Design the rear half housing of a flat servo motor, 600 a year, IP54, shedding 175 W into 40 °C air, through its own fins and, by way of the front half, a machine plate 450 mm square. With heights in mm rearward from the seam and angles anticlockwise from the top seen from behind, it meets: the front half (208 register, 2 deep; M5 ties every 60° from 30° and a 4 mm dowel at 180°, R97.5); twelve stator segments (R86, backs at 22.5, M4 on R67.5); a floating 52x15 bearing under 540 N from 22.5, then a 2 mm wave spring; a 114 brake at 42.5 (M5 in 8 mm pilots, R51, every 120° from 0°); a cover (142 bore, mouth at 41.5, four M5 on R62.5 from 45°); a power connector at 44.5 (M3, 36 apart, R63, -78°); and an M4 earth screw (R62.5, -105°). It forms half a terminal box: 70x59 lid 119 up, M3 58x47; board seats 97 up, M3 54x18. Behind the stator run three 2.6 mm phase leads, from the brake's side to the terminal box, and two 0.8 mm thermistor leads.

Heat and the many seats settle this part. It is gravity die cast in A356, with 1.3° to 2° of draft, then machined and painted black, with the seats, the threads and the earth screw's face masked.

The stator's back lies on a floor 4.5 mm thick, and fins every 10°, shortened at the ties, run out to radius 120, so the heat has a short way out. They thin from 4.4 mm rearward for the die.

The male register is 207.92 mm across, 0.08 under its mate. The seam keeps a 0.1 mm gap for liquid sealant. The dowel's hole is 4.03 mm, so the pin slides in. The bearing seat is 52.01 mm and 17 mm deep, which lets the bearing float and holds the wave spring behind it.

The brake sits in a recess 115 mm across and 2 mm deep. A lead way 12.7 mm wide, milled behind the stator from the brake's side to the terminal box, leaves 1.3 mm of floor at its thinnest.

The model, in CadQuery:

```python
"""Rear housing."""

import math
import cadquery as cq

DRAFT = 2
FIN_COUNT, FIN_R, FIN_T, FIN_DRAFT, FIN_ROUND, FIN_BLEND = 36, 120, 4.4, 1.3, 7, 1.5
FIN_START, FIN_END, SHORT_FIN_END = 4, 41, 36
RIM_R, RIM_H = 109, 8.5
SHELL_R, SHELL_H = 105, 27
RING_R, RING_IN_R, HUB_R, HALF_H = 74.5, 62, 37, 44.5
SEAM_STOCK, STOCK = 3.5, 1.5
ROOM_R, FLOOR_H = 99, 22.5
REGISTER_D, REGISTER_H, SEAM_GAP = 208, 2, 0.1  # liquid sealant fills the gap and rings each tie screw
PILOT_D, PILOT_H, PILOT_PLAY = 142, 3, 0.18
RIB_COUNT, RIB_T = 6, 4
HUB_BORE = 46
BEARING_D = 52
BEARING_W = 15
WAVE_W = 2
BEARING_SEAT_D = BEARING_D + 0.01
TIE_R, TIE_BOSS_R, TIE_SEAT_H, TIE_ANGLES = 97.5, 5.5, 31, range(30, 360, 60)
DOWEL_ANGLE = 180
DOWEL_D = 4
BOX_W, BOX_H, BOX_TOP, BOX_ROUND = 70, 29.5, 119, 6
BOX_WALL, BOX_FLOOR, BOX_UNDER = 3.5, 97, 92
WINDOW_H, WINDOW_W, WINDOW_L, WINDOW_BOTTOM = 21, 9.525, 43, 87  # lead window in the box floor
DUCT_AT, DUCT_W, DUCT_DEPTH, DUCT_END, DUCT_HOLE, DUCT_HOLE_DEPTH = (15, 44), 12.7, 3.2, 84.5, 14, 7  # lead way behind the rear stator
NOTCH_ANGLE, NOTCH_R, NOTCH_L, NOTCH_H = -60, 47, 8, 33  # the leads cross a rib under the brake
LEAD_IN, PLAY = 0.5, 0.04
FLANGE_SCREW_R = 62.5
FLANGE_SCREW_ANGLES = range(15, 360, 90)
FLANGE_BOSS_ANGLES = [-a for a in FLANGE_SCREW_ANGLES]
LID_PITCH = (58, 47)
COVER_SCREW_R = 62.5
COVER_SCREW_ANGLES = range(45, 360, 90)
GLUE = 0.05
TOOTH_ANGLES = range(0, 360, 30)
YOKE_OUT_R = 86
TOOTH_SCREW_R = 67.5
BRAKE_D = 114
BRAKE_R = 51
BRAKE_ANGLES = range(0, 360, 120)
BRAKE_BOSS_W = 14
BRAKE_SINK_D, BRAKE_SINK = BRAKE_D + 1, 2  # its seat in the rear housing
SPACER_PILOT_D = 8
SPACER_PILOT_H = 2.5
DOCK_ANGLE = -78
DOCK_R = 61.5
DOCK_EAR_PITCH = 36
DOCK_EAR_OUT = 1.5
BOARD_SEAT_D = 7
TERMINAL_HOLES = (54, 18)
EARTH_ANGLE = FLANGE_BOSS_ANGLES[1]
PITCH = {3: 0.5, 4: 0.7, 5: 0.8, 8: 1.25, 10: 1.5}
REAM_STOCK, REAM_PAST = 0.2, 0.6
FREE_DOWEL_HOLE = (DOWEL_D + 0.03, 7)
SPACER_HOLE = (SPACER_PILOT_D, SPACER_PILOT_H + 0.5)
TIE_THREAD = (5, 17)
COVER_THREAD = (5, 12)
BRAKE_THREAD = (5, 15)
TOOTH_THREAD = (4, 10)
LID_THREAD = (3, 9)
EARTH_THREAD = (4, 9)
DOCK_THREAD = (3, 6.5)


def slope(degrees):
    return math.tan(math.radians(degrees))


def spot(radius, angle):
    """A place on a circle; the angle counts from the top."""
    return (-radius * math.sin(math.radians(angle)), radius * math.cos(math.radians(angle)))


def spots(radius, angles, z=0):
    return [(*spot(radius, a), z) for a in angles]


def swing(angle):
    """A turn about the axis."""
    return cq.Location((0, 0, 0), (0, 0, 1), angle)


def swung(angle, *point):
    """A point, turned about the axis."""
    return (swing(angle) * cq.Location(point)).toTuple()[0]


def around(tool, angles):
    """Copies of a piece, turned about the axis."""
    return cq.Workplane("XY").newObject([tool.val().moved(swing(a)) for a in angles])


def placed(tool, points, plane=cq.Plane.XY()):
    """Copies of a piece at points of a plane."""
    return cq.Workplane("XY").newObject([tool.val().moved(plane.location * cq.Location(p)) for p in points])


def outline(*corners):
    """A sketch through corners (x, y), or (x, y, radius) where they are rounded."""
    points = [c[:2] for c in corners]
    sketch = cq.Sketch().polygon([*points, points[0]])
    for x, y, radius in [c for c in corners if len(c) == 3]:
        sketch = sketch.vertices(cq.selectors.NearestToPointSelector((x, y, 0))).fillet(radius).reset()
    return sketch


def symmetric(*corners):
    """A sketch from the corners of its right half."""
    return outline(*corners, *[(-c[0], *c[1:]) for c in corners[::-1]])


def revolved(*corners):
    """A round piece, from its half section through corners (radius, z)."""
    return cq.Workplane("XZ").placeSketch(outline(*corners)).revolve(360, (0, 0, 0), (0, 1, 0))


def along_x(sketch, reach):
    """A sketch in the YZ plane, extruded both ways."""
    return cq.Workplane("YZ", origin=(-reach, 0, 0)).placeSketch(sketch).extrude(2 * reach)


def along_y(sketch, reach):
    """A sketch in the XZ plane, extruded both ways."""
    return cq.Workplane("XZ", origin=(0, reach, 0)).placeSketch(sketch).extrude(2 * reach)


def cone(bottom, top, height):
    """A cone that stands on z = 0."""
    return cq.Workplane(obj=cq.Solid.makeCone(bottom, top, height))


def drill_depth(size, depth):
    """How deep the tap drill's full diameter goes."""
    return depth + 2 * PITCH[size]


def tapped(size, depth):
    """A blind tapped hole, from z = 0 down, with the cone of its drill."""
    core, floor = (size - PITCH[size]) / 2, -drill_depth(size, depth)
    return revolved((0, 0), (size / 2, 0), (size / 2, -depth), (core, -depth), (core, floor), (0, floor - core * slope(20)))


def reamed(size, depth):
    """A blind reamed hole, from z = 0 down; its flat drill goes a little deeper."""
    core, floor = round(size - REAM_STOCK, 1) / 2, -depth - REAM_PAST
    return revolved((0, 0), (size / 2, 0), (size / 2, -depth), (core, -depth), (core, floor), (0, floor))


def upward(hole):
    """A hole, from z = 0 up."""
    return hole.rotate((0, 0, 0), (1, 0, 0), 180)


def level(y):
    """A plane that looks up, y above the axis; its own y runs along -Z."""
    return cq.Plane((0, y, 0), (1, 0, 0), (0, 1, 0))


def dock_holes(pitch, out=0.0, z=0.0):
    """Two screws of the power connector."""
    return [swung(DOCK_ANGLE, s * pitch / 2, DOCK_R + out, z) for s in (-1, 1)]


def fin(root, end, corner):
    tip = FIN_R - (end - FIN_START) * slope(DRAFT)
    thin = FIN_T / 2 - (HALF_H - FIN_START) * slope(FIN_DRAFT)
    side = outline((root - (FIN_R - tip), FIN_START), (FIN_R, FIN_START), (tip, end, corner), (root, end))
    taper = outline((-FIN_T / 2, FIN_START), (FIN_T / 2, FIN_START), (thin, HALF_H), (-thin, HALF_H))
    blade = along_x(side, FIN_T).intersect(along_y(taper, FIN_R + 1))

    def crest(edge):
        c = edge.Center()
        return c.z > FIN_START + 1 and abs(c.x) > 1 and c.y > root + 1

    return blade.edges().filter(crest).fillet(0.8)


def terminal_box():
    """Half of the box, solid, with what joins it to the wall."""
    side, roof = BOX_W / 2, BOX_TOP + 2
    flank = [(side - 0.3, -SEAM_STOCK), (side, FIN_START), (side - (BOX_H - FIN_START) * slope(FIN_DRAFT), BOX_H, BOX_ROUND)]
    profile = outline((BOX_UNDER - 10, -SEAM_STOCK), (roof - 0.3, -SEAM_STOCK), (roof, FIN_START),
                      (roof - BOX_H * slope(DRAFT), FIN_START + BOX_H), (BOX_UNDER - 8, FIN_START + BOX_H))
    box = along_y(symmetric(*flank), 2 * FIN_R).intersect(along_x(profile, BOX_W))
    # a thicker wall over the lead way
    wall = (
        cq.Workplane("XY", origin=(DUCT_AT[0], RING_R + 2, SHELL_H - 1))
        .rect(DUCT_W + 8, 20)
        .extrude(BOX_H - SHELL_H + 1, taper=10)
    )
    # webs fill the narrow angle between the box and the next fins
    web = (
        cq.Workplane("XY", origin=(0, 0, FIN_START))
        .polyline([(side - 2, BOX_FLOOR), spot(SHELL_R - 2, -20), spot(FIN_R - 4, -20), (side - 2, spot(FIN_R - 4, -20)[1])])
        .close()
        .extrude(BOX_H - BOX_ROUND - FIN_START, taper=DRAFT)
    )
    return box.union(wall).union(web).union(web.mirror("YZ"))


def housing_bosses():
    """Bosses for the tie, cover and brake screws, and the ribs between hub and ring.

    The front half, machined from the same casting, takes its flange screws in four more; here one of them holds the earth screw.
    """
    base, height = SHELL_H - 1, HALF_H + STOCK + 1 - SHELL_H
    tie_height = TIE_SEAT_H + 2 - SHELL_H
    bosses = placed(cone(TIE_BOSS_R, TIE_BOSS_R - 0.3, tie_height), spots(TIE_R, TIE_ANGLES, base))
    bridge = cq.Workplane("XY", origin=(0, TIE_R + TIE_BOSS_R, base)).rect(3, 2.4).extrude(tie_height, taper=FIN_DRAFT)
    bosses = bosses.union(around(bridge, TIE_ANGLES))
    for radius, angles, boss in ((FLANGE_SCREW_R, FLANGE_BOSS_ANGLES, 8), (COVER_SCREW_R, COVER_SCREW_ANGLES, 6)):
        bosses = bosses.union(placed(cone(boss + height * slope(DRAFT), boss, height), spots(radius, angles, base)))
    brake_boss = (
        cq.Workplane("XY", origin=(0, BRAKE_R - 9, base))
        .slot2D(18 + BRAKE_BOSS_W, BRAKE_BOSS_W, 90)
        .extrude(height, taper=DRAFT)
    )
    rib = (
        cq.Workplane("XY", origin=(0, (HUB_R + RING_IN_R) / 2, base))
        .rect(RIB_T + 1, RING_IN_R - HUB_R + 6)
        .extrude(FIN_END + 1 - SHELL_H, taper=DRAFT)
    )
    return bosses.union(around(brake_boss, BRAKE_ANGLES)).union(around(rib, range(0, 360, 360 // RIB_COUNT)))


def at_fin_foot(edge):
    """Whether a long fin meets the round body in this edge."""
    c, pitch = edge.Center(), 360 // FIN_COUNT
    radius, angle = math.hypot(c.x, c.y), math.degrees(math.atan2(-c.x, c.y))
    nearest = round(angle / pitch) * pitch
    if nearest % 360 in TIE_ANGLES or abs(radius * math.sin(math.radians(angle - nearest))) > FIN_T:
        return False
    return c.z > FIN_START + 0.1 and RING_IN_R < radius < RIM_R and (c.z < SHELL_H + 1 or radius < RING_R + 1)


def housing_outside():
    """The skin of a half housing as cast. The die parts where the fins begin."""
    top, lean = HALF_H + STOCK, slope(DRAFT)
    rise = (top - SHELL_H) * lean
    long_fin, short_fin = fin(RING_R - 3, FIN_END, FIN_ROUND), fin(TIE_R + TIE_BOSS_R + 0.6, SHORT_FIN_END, 3)
    skin = revolved((0, FIN_START), (RIM_R, FIN_START), (RIM_R - 0.2, RIM_H, 0.8), (SHELL_R, RIM_H, 1.8),
                    (SHELL_R - (SHELL_H - RIM_H) * lean, SHELL_H, 1), (RING_R + rise, SHELL_H, 2), (RING_R, top), (RING_IN_R, top),
                    (RING_IN_R - rise, SHELL_H, 3), (HUB_R + rise, SHELL_H, 3), (HUB_R, top), (0, top))
    skin = skin.union(around(long_fin, [a for a in range(0, 360, 360 // FIN_COUNT) if a not in TIE_ANGLES]))
    skin = skin.edges().filter(at_fin_foot).fillet(FIN_BLEND)
    # the rim below the parting, the box, the bosses, and short fins that leave room for the tie screws
    rest = (
        revolved((0, -SEAM_STOCK), (RIM_R - 0.3, -SEAM_STOCK), (RIM_R, FIN_START), (0, FIN_START))
        .union(terminal_box())
        .union(housing_bosses())
        .union(around(short_fin, TIE_ANGLES))
    )
    return skin.union(rest)


def housing_room():
    """What the die's core leaves hollow: stator room, bearing pocket and terminal box."""
    floor, lean = FLOOR_H - 1, slope(DRAFT)
    deep = floor + SEAM_STOCK
    pocket, step = BEARING_D / 2 - STOCK, FLOOR_H + BEARING_W - STOCK
    room = revolved((0, -SEAM_STOCK), (ROOM_R, -SEAM_STOCK), (ROOM_R - deep * lean, floor, 2), (pocket, floor), (pocket - 0.5, step, 1),
                    (HUB_BORE / 2 - STOCK, step), (HUB_BORE / 2 - STOCK - 0.2, FIN_END - 2, 2), (0, FIN_END - 2))
    room = room.cut(placed(cone(TIE_BOSS_R, TIE_BOSS_R + deep * lean, deep), spots(TIE_R, [*TIE_ANGLES, DOWEL_ANGLE], -SEAM_STOCK)))
    under = outline((BOX_UNDER, -SEAM_STOCK), (FIN_R, -SEAM_STOCK), (FIN_R, floor), (BOX_UNDER - deep * lean, floor))
    room = room.cut(along_x(under, BOX_W))
    # the box's corners stay solid for the lid screws
    wide, end, post = BOX_W / 2 - BOX_WALL, BOX_H - BOX_WALL, (LID_PITCH[0] / 2 - 5, LID_PITCH[1] / 2 - 5)
    flank = [(wide + 0.2, -SEAM_STOCK), (wide - 0.5, post[1], 1.5), (post[0], post[1], 4), (post[0] - 0.3, end, 1.5)]
    profile = outline((BOX_FLOOR + 0.2, -SEAM_STOCK), (FIN_R + 5, -SEAM_STOCK), (FIN_R + 5, BOX_H), (BOX_FLOOR + 1.2, BOX_H))
    return room.union(along_y(symmetric(*flank), 2 * FIN_R).intersect(along_x(profile, BOX_W)))


def half_housing():
    """The casting with the cuts that both halves share."""
    bore, pilot, yoke, far = HUB_BORE / 2, (PILOT_D - PILOT_PLAY) / 2, YOKE_OUT_R + GLUE, HALF_H + 2 * STOCK
    # stator seat, hub bore, end face and pilot
    seats = revolved((0, 0), (yoke, 0), (yoke, FLOOR_H), (bore, FLOOR_H), (bore, HALF_H - LEAD_IN), (bore + LEAD_IN, HALF_H), (pilot - 0.3, HALF_H),
                     (pilot, HALF_H - 0.3), (pilot, HALF_H - PILOT_H), (RING_R + 2, HALF_H - PILOT_H), (RING_R + 2, far), (0, far))
    cuts = housing_room().union(seats)
    cuts = cuts.union(placed(upward(tapped(*TOOTH_THREAD)), spots(TOOTH_SCREW_R, TOOTH_ANGLES, FLOOR_H)))
    # terminal box: rim, lead window, board seats and lid screws
    rim = cq.Workplane(level(BOX_TOP)).box(BOX_W + 4, 2 * HALF_H, 5, centered=(True, True, False))
    window = cq.Workplane(level(WINDOW_BOTTOM)).center(0, -WINDOW_H).slot2D(WINDOW_L, WINDOW_W).extrude(BOX_TOP - WINDOW_BOTTOM)
    cuts = cuts.union(rim).union(window)
    board_holes = [(s * TERMINAL_HOLES[0] / 2, -TERMINAL_HOLES[1] / 2) for s in (-1, 1)]
    lid_holes = [(s * LID_PITCH[0] / 2, -LID_PITCH[1] / 2, 0) for s in (-1, 1)]
    cuts = (
        cuts.union(cq.Workplane(level(BOX_FLOOR)).pushPoints(board_holes).circle(BOARD_SEAT_D / 2).extrude(3))
        .union(cq.Workplane(level(BOX_FLOOR)).pushPoints(board_holes).circle(1.5).extrude(-(BOX_FLOOR - BOX_UNDER + 1)))
        .union(placed(tapped(*LID_THREAD), lid_holes, level(BOX_TOP)))
    )
    return housing_outside().cut(cuts)


def bearing_seat(depth):
    seat = BEARING_SEAT_D / 2
    return revolved((0, FLOOR_H), (seat + LEAD_IN, FLOOR_H), (seat, FLOOR_H + LEAD_IN), (seat, FLOOR_H + depth), (0, FLOOR_H + depth))


def brake_seat():
    """(radius, z) of the brake's recess, from its rim to the hub's bore."""
    rim, floor = BRAKE_SINK_D / 2, HALF_H - BRAKE_SINK
    return [(rim + LEAD_IN, HALF_H), (rim, HALF_H - LEAD_IN), (rim, floor), (HUB_BORE / 2 + LEAD_IN, floor), (HUB_BORE / 2 - LEAD_IN, floor - 2 * LEAD_IN)]


casting, register, below = half_housing(), REGISTER_D / 2 - PLAY, -SEAM_STOCK - 1
cuts = (
    revolved((0, below), (FIN_R + 10, below), (FIN_R + 10, SEAM_GAP), (register, SEAM_GAP), (register, LEAD_IN - REGISTER_H),
             (register - LEAD_IN, -REGISTER_H), (0, -REGISTER_H))
    .union(bearing_seat(BEARING_W + WAVE_W))
    .union(placed(upward(tapped(*TIE_THREAD)), spots(TIE_R, TIE_ANGLES, -REGISTER_H)))
    .union(placed(upward(reamed(*FREE_DOWEL_HOLE)), spots(TIE_R, [DOWEL_ANGLE], -REGISTER_H)))
)
# lead way from the rear cover to the terminal box
duct = (
    cq.Workplane("XY", origin=(DUCT_AT[0], (DUCT_AT[1] + DUCT_END) / 2, FLOOR_H + DUCT_DEPTH))
    .slot2D(DUCT_END - DUCT_AT[1] + DUCT_W, DUCT_W, 90)
    .extrude(-DUCT_DEPTH - 2)
)
duct_hole = cq.Workplane("XY", origin=(*DUCT_AT, FLOOR_H)).circle(DUCT_HOLE / 2).extrude(DUCT_HOLE_DEPTH)
notch = cq.Workplane("XY", origin=(0, NOTCH_R, NOTCH_H)).slot2D(NOTCH_L + DUCT_W, DUCT_W).extrude(HALF_H - NOTCH_H)
cuts = cuts.union(duct).union(duct_hole).union(around(notch, [NOTCH_ANGLE]))
# the brake's seat, and the screws of cover, brake, power connector and earth
cuts = (
    cuts.union(revolved((0, HALF_H), *brake_seat(), (0, brake_seat()[-1][1])))
    .union(placed(tapped(*COVER_THREAD), spots(COVER_SCREW_R, COVER_SCREW_ANGLES, HALF_H)))
    .union(placed(tapped(*BRAKE_THREAD), spots(BRAKE_R, BRAKE_ANGLES, HALF_H - BRAKE_SINK)))
    .union(placed(reamed(*SPACER_HOLE), spots(BRAKE_R, BRAKE_ANGLES, HALF_H - BRAKE_SINK)))
    .union(placed(tapped(*DOCK_THREAD), dock_holes(DOCK_EAR_PITCH, DOCK_EAR_OUT, HALF_H)))
    .union(placed(tapped(*EARTH_THREAD), spots(FLANGE_SCREW_R, [EARTH_ANGLE], HALF_H)))
)

result = casting.cut(cuts)
```
